We need a fixed axle for a double gear in a chart printer. All distances run outward from the outer face of the chassis flange.

The flange is steel, 1.5 mm thick, with a 4.0 mm hole for the axle. The gear is 17 mm long with a 5.2 mm bore, and should run from 2.5 to 19.5 mm. It turns at about 60 rpm and must not rub on the flange. A DIN 6799 clip of size 3.2, 0.6 mm thick, keeps it on.

At motor stall the gear's teeth load the axle with 44 N at 5.5 mm and 17 N at 17.8 mm; take both in the same direction. The axle can't be reached again once the printer is built, so it must not work loose. The space is dry and indoors. Yearly need: 5,000.

A thin flange can't hold a 5 mm axle square by its hole alone, so the stud has an 8 mm collar that seats flat on the sheet. Its 3.95 mm tail passes through and is riveted to a 5.6 mm head, which leaves no thread to loosen. The tail is turned plain, 3.15 mm long, and the 1.65 mm that stands past the sheet forms the head. That calls for a soft steel: C10C, turned from bar and plated.

The collar is 2.3 mm high and holds the gear off the flange. The clip's groove starts at 19.7 mm, so the 17 mm gear has about 0.4 mm of end play. The groove is 3.2 mm across and 0.65 mm wide, for the 0.6 mm clip. The journal runs on to 22 mm, which leaves a solid shoulder outside the groove, and its end is chamfered for fitting the gear.

At the tail the moment is 44 x 5.5 + 17 x 17.8 = 545 N mm. Even without the collar's help that is 545 / 6.05 = 90 MPa, which this steel carries easily.

CAD program (CadQuery, mm):

```python
"""Idler stud, drawn as riveted into the flange."""

import cadquery as cq

JOURNAL_D = 5
CLIP_D, CLIP_W = 3.2, 0.65  # groove for a DIN 6799 clip
STUD_D, STUD_L, STUD_COLLAR, STUD_GROOVE, STUD_TAIL_D, STUD_HEAD = 8, 22, 2.3, 19.7, 3.95, (5.6, 0.8)
CHASSIS_T = 1.5


def groove(d, width, z):
    """For an E-clip on a journal."""
    return (
        cq.Workplane("XY", origin=(0, 0, z))
        .circle((JOURNAL_D + 1) / 2)
        .circle(d / 2)
        .extrude(width)
    )


tail = 0  # 0 draws the riveted head; 1.65 draws the plain tail, as turned

collar = cq.Workplane("XY").circle(STUD_D / 2).extrude(STUD_COLLAR)
journal = (
    cq.Workplane("XY")
    .circle(JOURNAL_D / 2)
    .extrude(STUD_L)
    .faces(">Z")
    .edges()
    .chamfer(0.3)
)

stud = (
    collar.union(journal)
    .cut(groove(CLIP_D, CLIP_W, STUD_GROOVE))
    .union(cq.Workplane("XY").circle(STUD_TAIL_D / 2).extrude(-(CHASSIS_T + tail)))
)
if not tail:
    head = (
        cq.Workplane("XY", origin=(0, 0, -CHASSIS_T))
        .circle(STUD_HEAD[0] / 2)
        .extrude(-STUD_HEAD[1])
    )
    stud = stud.union(head)

result = stud
```
